The control electronics of a tracked carrier need a common carrier that lifts out as one unit: three sealed modules, 38 x 60 mm, with M4 ears at 72 mm, and a 120 x 80 mm circuit board with six M3 holes at 55 and 70 mm pitch, together about 0.4 kg. It rests on a battery bar and, behind it, on a steel flange 2 mm higher; from the M8 bolt in the bar's middle, the bar has M5 threads 22 mm to each side, and the flange has them 221 mm back and 56 mm to each side. That bolt's 13 mm hexagon head stands 7 mm above the bar and must stay reachable by socket; there is room from 40 mm ahead of the bolt to 235 mm behind it, and 76 mm to each side, in a dry, shaken hull, for 60 vehicles a year.

Everything here is light, so the screw threads set the thickness, not the load. A 5 mm plate of 5052 aluminium gives the modules' M4 screws 5 mm of thread without nuts underneath, which nobody could reach. It is laser-cut, drilled, tapped and left bare, as the hull is dry.

The plate is 140 x 246 mm, with 6 mm to spare on each side. The three modules stand in a row at 44 mm pitch, 6 mm apart, with the board behind them. The board's six 4.2 mm holes take pressed-in standoffs, which lift it 7 mm clear of the metal.

Four 5.5 mm holes meet the threads in bar and flange. At the bar, 2 mm spacers make up the difference in height, so the plate isn't bent when it is screwed down.

The bar's bolt head would hit the plate, so there is a 22 mm hole over it. A socket fits through, and the bolt can be tightened again with the tray in place.

The model, in CadQuery:

```python
"""Electronics tray. The battery bar's bolt stands at x = 0, y = 169; y points to the rear, and z = 0 is the tray's underside."""

import cadquery as cq

SIDES = (1, -1)  # left, right
TUBES_Y = (-233, 169)
TRAY_T, TRAY_X, TRAY_Y, TRAY_HOLE = 5, 70, (150, 396), 22  # the hole lets a socket onto the battery bar's bolt
BAR_SCREWS, FLANGE_SCREWS = [(s * 22, TUBES_Y[1]) for s in SIDES], [(s * 56, 390) for s in SIDES]
TRAY_SCREWS = BAR_SCREWS + FLANGE_SCREWS
MODULE_Y = 240
MODULE_PITCH = 44
MODULE_HOLES = 72
BOARD_Y = 326
BOARD_HOLES = (110, 70)
CLEAR = {3: 3.4, 4: 4.5, 5: 5.5, 6: 6.6, 8: 9, 10: 11, 12: 13.5}


def module_screws():
    return [(k * MODULE_PITCH, MODULE_Y + s * MODULE_HOLES / 2) for k in (-1, 0, 1) for s in SIDES]


BOARD_SCREWS = [(k * BOARD_HOLES[0] / 2, s * BOARD_HOLES[1] / 2) for k in (-1, 0, 1) for s in SIDES]
BOARD_POSTS = [(a, BOARD_Y + b) for a, b in BOARD_SCREWS]

tray = (
    cq.Workplane("XY", origin=(0, TRAY_Y[0], 0))
    .box(2 * TRAY_X, TRAY_Y[1] - TRAY_Y[0], TRAY_T, centered=(True, False, False))
    .edges("|Z")
    .fillet(4)
    .faces(">Z")
    .workplane(origin=(0, 0, TRAY_T))
    .pushPoints(TRAY_SCREWS)
    .hole(CLEAR[5])
    .pushPoints([(0, TUBES_Y[1])])
    .hole(TRAY_HOLE)
    .pushPoints(module_screws())
    .hole(4)  # M4
    .pushPoints(BOARD_POSTS)
    .hole(4.2)
)

result = tray
```
